- Locks a sliding handle tube at one of three heights; a wire draws the pin back against a spring.
- Datum: the closed floor of the barrel that the pin slides in. The barrel's bore is 8.2 mm.
- Handle tube: its outer face is 26.4 mm from the datum, its wall 1.5 mm thick, its index holes 8.6 mm.
- Locked, the pin must reach at least 3 mm beyond the tube's wall. Drawn 7.5 mm, it must stop and be clear of the tube.
- Spring: 7.4 mm outside, 6 mm inside; it bears on the floor.
- Wire: 1.2 mm, coming through the floor, with a 4 mm crimped nipple at its end.
- Load: lifting the empty machine by its handle may put 350 N of shear on one pin.
- 600 a year.

A round pin with a shoulder and a hole along its axis is one job on the lathe, so I turn it from free-cutting bar. The front part is 7.9 mm in diameter and 15 mm long, an easy fit in barrel and tube. Behind it a 5 mm tail, 9 mm long, carries the spring, which pushes on the shoulder.

The tail is also the stop: locked, its end is 7.5 mm from the floor, and drawn back it touches. The tip then goes from 3.6 mm beyond the tube's wall to 2.4 mm clear of its outer face.

The wire runs through a 2 mm hole. A 4.2 mm counterbore, 4 mm deep, hides the nipple in the tip, so the wire pulls on the axis and the pin doesn't jam. Even at the counterbore, 35 mm² of steel carries 350 N with 10 MPa.

The model, in FreeCAD:

```python
"""Lock pin, along z from the end of its tail to its tip. Locked, z = 0 lies 7.5 from the barrel's floor; drawn back, on it."""

import FreeCAD as App
import Part
from FreeCAD import Vector

FINE_EDGE = 0.3
PIN_BODY = 15
PIN_TAIL = 9


def stepped(steps, edge, bore=False):
    """Outline (radius, z) of steps (diameter, length) from z = 0, with its corners broken, but for those inside a drilled bore."""
    points, z, way = [], 0, -1 if bore else 1
    for k, (d, length) in enumerate(steps):
        first, last = (min(edge, way * (d - steps[j][0]) / 2) * (not bore or d > 12) if 0 <= j < len(steps) else edge for j in (k - 1, k + 1))
        points += [(d / 2 - way * first, z), (d / 2, z + first)] if first >= edge > 0 else [(d / 2, z)]
        z += length
        points += [(d / 2, z - last), (d / 2 - way * last, z)] if last >= edge > 0 else [(d / 2, z)]
    return points


def turned(outside, inside, edge):
    """A round piece along z from its outer and inner steps."""
    outline = stepped(outside, edge) + stepped(inside, edge, True)[::-1]
    points = [Vector(r, 0, z) for r, z in outline]
    profile = Part.Face(Part.makePolygon(points + points[:1]))
    return profile.revolve(Vector(0, 0, 0), Vector(0, 0, 1), 360)


NIPPLE = 4
LOCK_PIN = [(5, PIN_TAIL), (7.9, PIN_BODY)], [(2, PIN_TAIL + PIN_BODY - NIPPLE), (NIPPLE + 0.2, NIPPLE)]

result = turned(*LOCK_PIN, FINE_EDGE)
Part.show(result)
```
